On the back of a pipette controller, a thumb sets the pump speed with two keys below a small display. A clear, uncut film seals both. This is the coloured face on top of that film. Positions are from the centre of the recess it lies in.
- Recess: 23.4 x 21.9 mm (21.7 at the sides), corner radii 0.8 mm at the top and 3.7 mm at the bottom. Above the film, 0.3 mm of depth is left along the middle, and none at the sides.
- Display: 19.5 x 8 mm, centred 5.05 mm up. Its edges should be hidden.
- Keys: 2.4 mm plungers, 5 mm left and right, 3.45 mm down, with 0.25 mm of travel. The thumb presses them through the film.
- Round each key the film must flex freely over a 9 mm circle.
- The thumb should find the keys by feel.
- Wiped daily with 70% ethanol.
- 30,000 a year.

The film below does the sealing, so this layer only has to frame the display and guide the thumb. Polyester sheet stands up to ethanol, and a steel-rule die cuts outline and openings together.

At 0.2 mm thick, the panel lies about 0.1 mm below the housing's surface along its middle but about 0.2 mm proud at the sides, where wiping is to be tested. The outline is 23 x 21.5 mm, with corners of 0.6 mm above and 3.5 mm below to follow the recess.

The window is 18 x 7.4 mm. It covers the display's edge by 0.75 mm at each end and 0.3 mm above and below.

Each key has a 6.4 mm round opening. The thumb feels its rim and presses the bare film inside it. The adhesive is left out over the 9 mm circles, since a panel stuck down there would stiffen the film. The narrowest strip, between window and keys, is 1.6 mm.

CAD program (build123d, mm):

```python
"""Key panel. The overlay's face: it frames the display, and its rims lead the thumb to the keys.
The origin is the middle of the panel's top edge, on its underside, 10.75 mm above the centre of the recess; y points up the face."""

from build123d import *

CUT = Mode.SUBTRACT
PANEL_W, PANEL_L, PANEL_R, PANEL_T = 23, 21.5, 3.5, 0.2
WINDOW_W, WINDOW_H, WINDOW_Y = 18, 7.4, -5.7
KEY_D, KEY_X, KEY_Y = 6.4, 5, -14.2
KEYS = [(-KEY_X, KEY_Y), (KEY_X, KEY_Y)]


def panel_outline(grow, z):
    with BuildSketch(Plane.XY.offset(z)) as sketch:
        with Locations((0, -PANEL_L / 2)):
            Rectangle(PANEL_W + 2 * grow, PANEL_L + 2 * grow)
        fillet(sketch.vertices().group_by(Axis.Y)[-1], max(0.6 + grow, 0.3))
        fillet(sketch.vertices().group_by(Axis.Y)[0], PANEL_R + grow)
    return sketch.sketch


with BuildPart() as panel:
    with BuildSketch():
        add(panel_outline(0, 0))
        with Locations((0, WINDOW_Y)):
            RectangleRounded(WINDOW_W, WINDOW_H, 0.5, mode=CUT)
        with Locations(*KEYS):
            Circle(KEY_D / 2, mode=CUT)
    extrude(amount=PANEL_T)

result = panel.part
```
